A drone's camera and battery hang from two 12 mm rails, which float on rubber dampers. This part joins a rail to two dampers beside it.

Datum: the rail's axis; x outward, y along the rail, z up. The part lies on the rail, at z = 6 mm.

- Clips under the rail have pilot holes for 2.2 mm tapping screws at x = ±9, y = ±24.
- Dampers snap into 8 mm holes at x = 35, y = ±24. Their grooves suit 2 mm sheet.
- A fixed strut, from x = 24 to 44 and 10 mm wide about y = 0, passes up through the part's level. Leave at least 4 mm round it for sway.
- Each damper bears 12.5 N in rough flight.
- Low mass.
- 2,000 a year.

The dampers' grooves fix the thickness at 2 mm, so this is a flat part, and routed phenolic laminate is light and cheap for it. The strut passes between the dampers, so the outer edge has a notch that starts at x = 16 and widens outward. It leaves about 5 mm on each side of the strut, and 8 mm behind it.

That makes two short arms, each with a damper 26 mm from the nearer screw line. At the screws an arm has 14 mm of width between window and edge, after taking off the hole. There, 12.5 N × 26 mm over 9.4 mm³ is 35 MPa, which the laminate bears. The 8 mm holes keep at least 4 mm of material to the edge.

A window over the rail saves mass between the two clips. The screw holes are 2.4 mm, clear of the 2.2 mm threads.

CAD program (CadQuery, mm):

```python
"""Damper plate. Origin on top of the rail, 6 mm above its axis; the notch passes the strut."""

import cadquery as cq

LOWER_X = 62
DAMPER_X = 97
DAMPER_STEP = 24
DAMPER_T = 2
SADDLE_SCREW = 9

DAMPER_HOLE = 8

out, y = DAMPER_X - LOWER_X, DAMPER_STEP
half = [(-13, y + 5), (out + 9, y + 9), (out + 9, y - 9), (16, 8)]
shape = half + [(u, -v) for u, v in half[::-1]]

window = (
    cq.Workplane("XY")
    .center(1.5, 0)
    .rect(15, 28)
    .extrude(DAMPER_T)
    .edges("|Z")
    .fillet(3)
)

result = (
    cq.Workplane("XY")
    .polyline(shape)
    .close()
    .extrude(DAMPER_T)
    .edges("|Z")
    .edges("not >X")
    .fillet(3)
    .edges("|Z and >X")
    .fillet(8)
    .cut(window)
    .faces(">Z")
    .workplane(origin=(0, 0, 0))
    .pushPoints([(out, -y), (out, y)])
    .hole(DAMPER_HOLE)
    .faces(">Z")
    .workplane(origin=(0, 0, 0))
    .rarray(2 * SADDLE_SCREW, 2 * y, 2, 2)
    .hole(2.4)
)
```
